- Provides the threads for bolting a corner guard to the end of a robot's bumper tube. The inside of the tube can be reached only from its open end.
- The tube is 30 × 30 mm with a 2 mm wall and inner corners of 1 mm radius. Datum: its end.
- Two M6 bolts enter through the front face, 17 and 32 mm from the end. Two more enter through the top face, at 48 and 72 mm.
- Each bolt line lies 14.5 mm from the neighbouring outer face (top or front).
- Bolts are M6 × 16, through 4 mm of guard and the tube's wall.
- A plug fills the first 8 mm of the tube afterwards.
- Worst knock: 1,250 N rearward on the guard, 60 mm beyond the tube's end.
- Damp at times. Guards get replaced. 40 a year.

Threads in a 2 mm wall would strip, and four loose nuts can't be held inside a tube. One block that slides in from the end carries all four threads.

It is 25 mm square steel bar, sawn to 74 mm, tapped M6 right through and zinc plated. The tube's bore is 26 mm, so it slides in with 1 mm to spare. The bolts draw it up against the top and front walls, and there its middle lies exactly on the bolt lines. Corners of 1.5 mm clear the tube's inner radius.

Each bolt gets 10 mm of thread. For the worst knock I ignore the two top bolts: 75 N m about the tube's end puts 1.8 kN on the inner front bolt, which that thread carries easily.

The block fills the tube from 8 to 82 mm, right behind the plug. The two pairs of holes lie at different depths, at least 16 mm apart, so they never cross.

The model, in FreeCAD:

```python
"""Nut block."""

import FreeCAD as App
import Part
from FreeCAD import Vector

GUARD_BOLTS_Y, GUSSET_BOLTS_Y = (358, 373), (318, 342)
NUT_BLOCK, NUT_BLOCK_R, NUT_BLOCK_Y = 25, 1.5, (308, 382)


def bore(d, start, length, axis):
    return Part.makeCylinder(d / 2, length, start, axis)


def make_nut_block():
    """Slides into the tube's end, and takes a guard's four bolts.

    Y runs along the tube, whose end lies at Y = 390; X points forward and Z up, both from the block's middle."""
    length = NUT_BLOCK_Y[1] - NUT_BLOCK_Y[0]
    nut = Part.makeBox(NUT_BLOCK, length, NUT_BLOCK, Vector(-NUT_BLOCK / 2, NUT_BLOCK_Y[0], -NUT_BLOCK / 2))
    long_edges = [e for e in nut.Edges if abs(e.BoundBox.YLength - length) < 0.01]
    nut = nut.makeFillet(NUT_BLOCK_R, long_edges)
    bores = [bore(6, Vector(-NUT_BLOCK, y, 0), 2 * NUT_BLOCK, Vector(1, 0, 0)) for y in GUARD_BOLTS_Y]
    bores += [bore(6, Vector(0, y, -NUT_BLOCK), 2 * NUT_BLOCK, Vector(0, 0, 1)) for y in GUSSET_BOLTS_Y]
    return nut.cut(bores)


result = make_nut_block()
Part.show(result)
```
